Cables pass through the middle of a robot's roll joint, and this tube keeps them from the gears and the grease. Datum: the reducer's output face, x toward the wrist.
- It turns with an aluminium ring that has a 38 mm bore from x 0 to 24, and must stay fixed in it up to 70 °C.
- Behind the face, the reducer's input spins round it in a 38 mm bore, at up to about 2,000 rpm, and must not touch.
- A rubber shaft seal for 35 mm stands at x −123 to −116, with its lip at −118. The tube is pushed into it blind.
- A bought cable liner, 30 mm outside, goes inside.
- 100 a year.

The liner fixes the bore at 30 mm and the seal the outside at 35 mm, which leaves a wall of 2.5 mm and a gap of 1.5 mm to the spinning input. I turn it from C45 hollow bar, because C45 can be hardened where the seal rubs.

The seal end is hardened over 14 mm and ground. It starts with a taper, 4 mm long and 1.5 mm deep, that opens the lip during blind assembly. The lip then runs 3 mm beyond the taper, on the full diameter.

At the other end a seat of 38.06 mm is pressed into the ring. Aluminium grows more than steel: 50 °C of warming takes 11.5 × 10⁻⁶ × 50 × 38 = 0.02 mm off the grip, so about 0.04 mm stays. A flange 44 mm across and 4 mm thick stops the tube at the right depth. The whole is 153 mm long.

CAD program (FreeCAD, mm):

```python
"""J4 cable tube. z runs the same way as the brief's x, but starts at the seal end: z = 0 is x -125, and the reducer's output face is z = 125."""

import FreeCAD as App
import Part
from FreeCAD import Vector

LEAD = 0.5
SEAL_LEAD = (1.5, 4)                # rise and length of the taper before a seal track

J4_REDUCER_BACK, J4_REDUCER_BORE = 40, 38
BARREL_FRONT = 110
J4_TUBE_D = 35
FOREARM_BACK = 170

J4_FACE_X = BARREL_FRONT + J4_REDUCER_BACK
J4_TUBE_X, J4_TUBE_BORE, J4_TUBE_PRESS = 25, 30, 0.06
J4_TUBE_SEAT, J4_TUBE_L = J4_FACE_X - J4_TUBE_X, FOREARM_BACK + 4 - J4_TUBE_X

tube_r = J4_TUBE_D / 2
seat_r = (J4_REDUCER_BORE + J4_TUBE_PRESS) / 2
flange_r = 44 / 2
bore_r = J4_TUBE_BORE / 2
end = J4_TUBE_L + 4

# (radius, height) corners
outer = [
    (tube_r - SEAL_LEAD[0], 0),
    (tube_r, SEAL_LEAD[1]),
    (tube_r, J4_TUBE_SEAT),
    (seat_r - LEAD, J4_TUBE_SEAT),
    (seat_r, J4_TUBE_SEAT + LEAD),
    (seat_r, J4_TUBE_L),
    (flange_r - LEAD, J4_TUBE_L),
    (flange_r, J4_TUBE_L + LEAD),
    (flange_r, end - LEAD),
    (flange_r - LEAD, end),
]
inner = [
    (bore_r + LEAD, 0),
    (bore_r, LEAD),
    (bore_r, end - LEAD),
    (bore_r + LEAD, end),
]

points = [Vector(r, 0, z) for r, z in outer + inner[::-1]]
profile = Part.Face(Part.makePolygon(points + points[:1]))
piece = profile.revolve(Vector(0, 0, 0), Vector(0, 0, 1), 360)

result = piece
Part.show(result)
```
